At the wrist of a picking robot a servo tilts the hand by 80° each way, and the hand should be carried at both ends of that axis, not by the servo's horn alone. The horn is a 20 mm disc with four M3 threads, 4 deep, on a 14 mm circle; 52 mm behind its face, on the same axis, the wrist housing has a 5 mm boss with an M3 thread for the inner ring of a 623 bearing (3 × 10 × 4). The housing is 28 mm wide and ends 19 mm ahead of the axis. The hand's 1.52 mm sheet wall, with matching holes, lies against the outside at the horn; hand and fruit weigh 0.68 kg, centred 36 mm beyond the horn's face. Make five a year.

The hand hangs beside the horn: 0.68 × 9.81 × 0.036 = 0.24 N m that would tilt the servo's output shaft. A second bearing 52 mm away turns it into a side force of under 5 N. A U of 3.04 mm 5052 sheet, 24 wide, joins the two.

The front corners of the housing swing at √(19² + 14²) = 23.6 mm from the axis. The inside of the U's back stands at 26, so it clears them through the whole tilt. The legs are 52.5 mm apart, which leaves the 4 mm bearing about 0.5 mm proud on each side, so only its inner ring meets the boss.

One leg has four 3.2 mm holes. Fork and hand wall together are 4.56 mm, and an M3 × 8 screw then reaches 3.4 mm into the horn without bottoming. The other leg has a 9.99 mm seat, reamed after bending, that grips the bearing. The leg ends are rounded to 10 mm. It is then painted, with the seat plugged: a coat of only 0.05 mm would close the bore by 0.1 mm, and the bearing would not go in.

The model, in OpenSCAD:

```openscad
// Wrist fork. Carries the hand on both sides of the wrist: one leg on the servo's horn, the other on a 623 behind the housing.
// Origin on the wrist axis, 17.5 behind the horn's face; z runs along the axis toward the horn, x ahead.

$fn = 96;
eps = 0.01;

MEDIUM = 3.04;  // aluminium sheet
BEND_R = 4;
BEARING = [3, 10, 4, 5.2];  // bore, outside, width, inner ring
HORN_CIRCLE = 14;
HORN_FIT = 3.2;
FORK = 26.25;
WRIST_FORK_HALF = 12;
WRIST_FORK_REACH = 26;
WRIST_SEAT = BEARING[1] - 0.01;  // N7 in aluminium

horn = 17.5;
back = horn - 2 * FORK;
half = WRIST_FORK_HALF;
corner = half - 2;

module ring_of(diameter, count = 4, start = 45) {
    for (k = [0 : count - 1])
        rotate(start + 360 * k / count)
            translate([diameter / 2, 0])
                children();
}

// One face of the bent sheet, closed well behind the ends of the legs.
module bend_outline(radius) {
    hull()
        for (x = [-2 * half, WRIST_FORK_REACH - BEND_R], z = [back + BEND_R, horn - BEND_R])
            translate([x, z])
                circle(radius);
}

// The section of the bent sheet.
module bent_strip() {
    difference() {
        bend_outline(BEND_R + MEDIUM);
        bend_outline(BEND_R);
    }
}

// The fork seen along the wrist axis, with rounded leg ends.
module plan() {
    hull() {
        for (side = [-1, 1])
            translate([corner - half, side * (half - corner)])
                circle(corner);
        translate([WRIST_FORK_REACH, -half])
            square([MEDIUM + eps, 2 * half]);
    }
}

difference() {
    intersection() {
        rotate([90, 0, 0])
            linear_extrude(2 * half + 2 * eps, center = true)
                bent_strip();
        translate([0, 0, back - MEDIUM - eps])
            linear_extrude(horn - back + 2 * MEDIUM + 2 * eps)
                plan();
    }
    translate([0, 0, horn - eps])
        ring_of(HORN_CIRCLE)
            cylinder(d = HORN_FIT, h = MEDIUM + 2 * eps);
    translate([0, 0, back - MEDIUM - eps])
        cylinder(d = WRIST_SEAT, h = MEDIUM + 2 * eps);
}
```
